An operating table's column has three nested stages. This is the middle one: it slides on the fixed stage inside it, and the top stage slides on it. Datum: centre of its foot.

- Fixed stage: 79.6 × 119.6 mm outside.
- Top stage: 124 × 164 mm inside.
- Each sliding gap needs 7.2 mm for bronze block, shim and play.
- Its own blocks sit inside, in rows 13 and 120 mm up. Each row has two on each wide face, 25 mm either side of the middle, and one at the middle of each narrow face. Each takes two M5 countersunk screws from outside, 26 mm apart across the face.
- The top stage's blocks pass over those screws.
- A cap is welded on at 386 mm.
- Stroke 250 mm on each side; lengthwise moment 2,000 N·m.
- 300 a year.

Both surfaces have to be straight, and the gaps leave just under 8 mm for the wall. Drawn rectangular S355 tube, 110 × 150 × 8 mm, fits that and needs no welded seam. It isn't a stock size, so it has to be drawn to order with a die of its own; 300 a year take about 120 m. It is sawn to 386 mm.

The outer faces are guideways, so 0.2 mm is ground off each, down to 109.6 × 149.6 mm. The inside stays as drawn, since the blocks are fixed there and shims take up its scatter.

Strength isn't the limit. With the top stage run out, the full moment reaches the upper row of screw holes. About the weaker axis the section modulus left there is 104,000 mm³, so 2,000 N·m gives 19 MPa.

The 24 screw holes are drilled and countersunk in a jig. Their countersinks are 11.8 mm wide at the ground face, which lets the heads lie 0.3 mm below it, so the top stage's blocks run over them freely. Phosphating protects the steel and holds grease.

The part in CadQuery (millimetres):

```python
"""Middle stage."""

import cadquery as cq

SIDES = (-1, 1)
FIXED_TUBE = (80, 120, 6)
MIDDLE_TUBE = (110, 150, 8)
MIDDLE_Z = (50, 436)
TUBE_R = 12
GROUND = 0.2
SLIDER_L = 46
SLIDER_PITCH = 26
SLIDER_ROWS = (13, 120)
SCREW_SUNK = 0.5
CLEAR = {3: 3.4, 4: 4.5, 5: 5.5, 6: 6.6, 8: 9, 10: 11, 16: 17}
SUNK_HEAD = {4: 8.96, 5: 11.2, 6: 13.44, 8: 17.92, 10: 22.4, 16: 33.6}


def block(x, y, length, radius):
    """An upright block with rounded corners, centred on the Z axis."""
    return cq.Workplane("XY").rect(x, y).extrude(length).edges("|Z").fillet(radius)


def slider_screws(spreads):
    """Screw points (across, z) on one side of the tube, for blocks centred at the spreads."""
    return [(u + s * SLIDER_PITCH / 2, z) for z in SLIDER_ROWS for u in spreads for s in SIDES]


def guide_tube(tube, length, ground, guide):
    """ground: what comes off its outside; guide: the tube that its two rows of blocks run on."""
    x, y, wall = tube
    ground_x, ground_y = x - 2 * ground, y - 2 * ground
    body = (
        block(x, y, length, TUBE_R)
        .intersect(cq.Workplane("XY").rect(ground_x, ground_y).extrude(length))
        .cut(block(x - 2 * wall, y - 2 * wall, length, TUBE_R - wall))
    )

    # On the wide faces, which bear the pitching moment, the blocks lie at the corners of the guide.
    spread = guide[1] / 2 - TUBE_R - SLIDER_L / 2
    sink = SUNK_HEAD[5] + 2 * (SCREW_SUNK - ground)
    for s in SIDES:
        wide = cq.Plane(origin=(s * ground_x / 2, 0, 0), xDir=(0, s, 0), normal=(s, 0, 0))
        narrow = cq.Plane(origin=(0, s * ground_y / 2, 0), xDir=(-s, 0, 0), normal=(0, s, 0))
        for plane, spreads in ((wide, (-spread, spread)), (narrow, (0,))):
            body = (
                cq.Workplane(plane)
                .add(body.val())
                .pushPoints(slider_screws(spreads))
                .cskHole(CLEAR[5], sink, 90, depth=wall)
            )
    return body


result = guide_tube(MIDDLE_TUBE, MIDDLE_Z[1] - MIDDLE_Z[0], GROUND, FIXED_TUBE)
```
